- The inward face of a drone's left tail panel. With an outer skin it forms a closed, symmetrical section.
- Datum: leading edge, measured aft, and the panel's middle along its length.
- Section: chord 178 mm, half depth 10 mm at 30% of the chord, nearly flat behind. The skins meet on the chord plane at the leading edge, where a foam core bonded inside both backs the seam.
- Shoulders of the end fittings stand 379.3 mm apart.
- A servo frame, 52 mm along the chord by 56 mm, corner radius 4 mm, is bonded in with its flat face 10 mm from the chord plane: flush at the front edge, 1.7 mm proud of the skin at the aft edge. Its centre is 75 mm aft and 54 mm from the middle toward the boom.
- The control surface hinges at 128 mm on the outer skin. At 25° inward its front edge swings forward to 128 mm on this face.
- A hinge spar is bonded inside at 117 to 120 mm.
- Air load on the panel about 35 N. Sun and dry weather.
- 200 a year.

A smooth shell 379 mm long and curved only one way is quick to vacuum-form, and 200 a year justifies a simple mould but no injection tool. ASA stands up to sunlight, and paint matches it to the rest of the tail.

The wall is 0.8 mm. Mass this far aft is costly, and the closed section gets its stiffness from being bonded to the outer skin, end fittings and hinge spar.

The skin covers half the section from the leading edge to 126 mm aft. The control surface's front edge comes to 128 mm at full inward travel, so 2 mm stays free. The edge still overhangs the hinge spar by 6 mm, which leaves the full width of the spar to bond on.

The servo opening is 52.2 x 56.2 mm, 0.1 mm larger all round than the frame. It is routed after forming, as are the edges, so its place doesn't depend on how the sheet has stretched.

CAD program (CadQuery, mm):

```python
"""Inner tail skin left, drawn with its outside up. +X is forward, with the leading edge at x = -747; y = 0 is the panel's middle, and the boom lies toward -Y."""

from math import hypot, radians, tan
import cadquery as cq

LEFT = 1
PLAY = 0.1  # gap all round the servo frame
TE_HALF, FLAT_BACK = 1.3, 66
BOOM_Y = 390
TAIL_LE, TAIL_TE, TAIL_HALF_T, TAIL_SKIN, TAIL_SHAPE = -747, -925, 10, 0.8, (0.3, 5.25)
TAIL_FLAT, TAIL_RISE, CORNER, SOCKET_STUB = 96, 306, 18, 27
PANEL_LENGTH = hypot(TAIL_RISE, BOOM_Y - TAIL_FLAT)
PANEL_SKIN = round(PANEL_LENGTH - CORNER - SOCKET_STUB - 0.3, 1)
PANEL_MIDDLE = (PANEL_LENGTH + CORNER - SOCKET_STUB) / 2
RUDDER_CHORD = 50
RUDDER_HINGE = TAIL_TE + RUDDER_CHORD
SERVO_FRAME = (52, 56, 14)
RUDDER_SERVO_AT = (-822, 262, -10)
SHROUD = 2


def blend(t, a, b, slope_a, slope_b):
    return (1 - t) ** 2 * ((1 + 2 * t) * a + t * slope_a) + t * t * ((3 - 2 * t) * b + (t - 1) * slope_b)


def foil(x, sizes, wall=0.0):
    """Height over the chord of one side of an aerofoil, wall inside the skin: elliptic nose, fair middle, flat back."""
    le, te, high, crest, slope, edge = sizes
    top, flat = le - crest * (le - te), te + min(FLAT_BACK, 0.39 * (le - te))
    rise = min(tan(radians(slope)), (high - edge) / (flat - te + (top - flat) / 3))
    if x >= top:
        return (high - wall) * max(1 - ((x - top) / (le - wall - top)) ** 2, 0) ** 0.5
    if x <= flat:
        return edge + rise * (x - te) - wall
    return blend((x - flat) / (top - flat), edge + rise * (flat - te), high, rise * (top - flat), 0) - wall


def foil_points(sizes, wall, aft, count=20):
    """One side of an aerofoil from nose to aft, as points (x, height)."""
    front = sizes[0] - wall
    xs = [front + (aft - front) * blend(k / count, 0, 1, 0, 1.5) for k in range(count + 1)]
    return [(x, round(foil(x, sizes, wall), 5)) for x in xs]


TAIL_FOIL = (TAIL_LE, TAIL_TE, TAIL_HALF_T, *TAIL_SHAPE, TE_HALF)


def tail_half(wall, aft, length):
    """The upper half of the tail's aerofoil, from the chord up, wall inside the skin."""
    points = foil_points(TAIL_FOIL, wall, aft)
    return (
        cq.Workplane("XZ")
        .spline(points, parameters=list(range(len(points))))
        .lineTo(aft, 0)
        .close()
        .extrude(length / 2, both=True)
    )


def servo_opening(side):
    """In an inner tail skin, which is turned over to go on."""
    return (
        cq.Workplane("XY")
        .box(
            SERVO_FRAME[0] + 2 * PLAY,
            SERVO_FRAME[1] + 2 * PLAY,
            2 * TAIL_HALF_T,
            centered=(True, True, False),
        )
        .edges("|Z")
        .fillet(4)
        .translate((RUDDER_SERVO_AT[0], side * (PANEL_MIDDLE - RUDDER_SERVO_AT[1]), 0))
    )


length = PANEL_SKIN
aft = RUDDER_HINGE + SHROUD
opening = servo_opening(LEFT)

skin = tail_half(0, aft, length).cut(tail_half(TAIL_SKIN, aft - 1, length)).cut(opening)

result = skin
```
